The build surface of a large printer rests on this plate. Positions are from the middle of the frame under it.
- The nozzle reaches x from -830 to 870 and y ±500. The plate must support all of that.
- Frame: three insulating strips along x at y = 0 and ±470, each 30 wide. M5 threads lie under them at x = ±260 and ±780.
- Four mains heater pads, 810 x 420 and 3.2 kg together, are glued underneath between the strips.
- A magnetic sheet is glued on top, so nothing may stand up.
- Temperature: up to 120 °C, while the frame stays near 20 °C.
- Load: 1000 N, spread out. Flat enough for a 2 mm first layer.
- It must be earthed; the wire arrives underneath at x = 0, y = 400.
- Two people lift it in, pads included: 40 kg at most.
- 40 a year.

Cast tooling plate is sold with both faces milled and stays flat when heated, so only edges, slots and threads are left to machine. At 1730 x 1020 x 6.35 mm it weighs 30 kg, 33 with the pads. It covers the nozzle's reach with 15 mm to spare at the ends and 10 at the sides. Over the 470 mm spans, 1000 N bends it about 0.1 mm (wL⁴/185EI).

Heat decides the fixing. One screw, at x = 260, y = 0, has a round hole. The other eleven have slots that point at it. The farthest lies 1141 mm away and moves 2.7 mm over 100 K; its slot allows 3.5 mm. The heads run in wider slots 3 mm deep, and a button head is 2.75 mm high, so the magnetic sheet lies flat.

An M4 thread takes the earth wire. Four M8 threads near the long edges take eye bolts for lifting.

CAD program (build123d, mm):

```python
"""Bed plate."""

import math
from build123d import *

SLAB = 6.35
CLEAR = {3: 3.4, 4: 4.5, 5: 5.5, 6: 6.6, 8: 9}
UP = Vector(0, 0, 1)
RIGHT = Vector(1, 0, 0)
BACK = Vector(0, 1, 0)
BOTH = (-1, 1)
CORNERS = [(sx, sy) for sx in BOTH for sy in BOTH]
LOW = (Align.CENTER, Align.CENTER, Align.MIN)
CUT = Mode.SUBTRACT


def span(size, middle=0):
    return middle - size / 2, middle + size / 2


BED_LONG, BED_WIDE, BED_X = 1730, 1020, 20
BED_BEAMS = (-470, 0, 470)
BED_SCREWS = (-780, -260, 260, 780)
BED_GROWTH, BED_SINK = 0.003, 3  # a mm from the fixed screw: the hot plate slides under the others, which are drawn to 0.5 N m only
BED_FIXED = (BED_SCREWS[2], 0)
EYE_BOLTS = [(BED_X + 520 * sx, 490 * sy) for sx, sy in CORNERS]  # M8, to lift the plate in
BED_EARTH = (0, 400)


def at(origin, z=UP, x=None):
    """A place: its origin, and where its z and x point."""
    return Location(Plane(origin, x_dir=x if x is not None else BACK if abs(z.X) > 0.9 else RIGHT, z_dir=z))


def spot(place, x=0, y=0, z=0):
    return (place * Pos(x, y, z)).position


def plain(vector):
    return [round(v, 5) + 0.0 for v in vector]


def rounds(d, z0, z1, points=((0, 0),), plane=Plane.XY, mode=Mode.ADD):
    """Cylinders from z0 to z1 over a plane."""
    with Locations(*[Location(plane) * Pos(u, v, min(z0, z1)) for u, v in points]):
        Cylinder(d / 2, abs(z1 - z0), align=LOW, mode=mode)


def bores(d, z0, z1, points=((0, 0),), plane=Plane.XY):
    rounds(d, z0, z1, points, plane, CUT)


def outline(points, plane=Plane.XY):
    """A sketch through corners (u, v) or (u, v, radius)."""
    corners = [tuple(p[:2]) for p in points]
    turning = sum(a[0] * b[1] - a[1] * b[0] for a, b in zip(corners, corners[1:] + corners[:1]))
    with BuildSketch(plane) as sketch:
        Polygon(*(corners if turning > 0 else corners[::-1]), align=None)
        for radius in sorted({p[2] for p in points if len(p) > 2}):
            round_ones = [p[:2] for p in points if len(p) > 2 and p[2] == radius]
            fillet([v for v in sketch.vertices() if any(math.dist((v.X, v.Y), p) < 1e-5 for p in round_ones)], radius)
    return sketch.sketch


def oblong(us, vs, *radius):
    return [(us[0], vs[0], *radius), (us[1], vs[0], *radius), (us[1], vs[1], *radius), (us[0], vs[1], *radius)]


def bed_screws():
    return [(x, y) for x in BED_SCREWS for y in BED_BEAMS]


def bed_slots():
    """The corners and the floor of each slot: for the screws' heads, and for their shanks. They point away from the fixed screw."""
    slots = []
    for d, r, floor in ((10.5, 5.1, SLAB - BED_SINK), (CLEAR[5], 2.6, 0)):
        for point in bed_screws():
            ray = Vector(point) - Vector(BED_FIXED)
            place, long = at(point, UP, ray if ray.length else RIGHT), d + round(2 * BED_GROWTH * ray.length)
            slots.append(([(*plain(spot(place, u, v))[:2], r) for u, v in oblong(span(long), span(d))], floor))
    return slots


with BuildPart() as plate:
    extrude(outline(oblong(span(BED_LONG, BED_X), span(BED_WIDE), 5)), SLAB)
    for corners, floor in bed_slots():
        extrude(outline(corners, Plane.XY.offset(floor)), SLAB, mode=CUT)
    bores(4, 0, SLAB, [BED_EARTH])
    bores(8, 0, SLAB, EYE_BOLTS)

result = plate.part
```
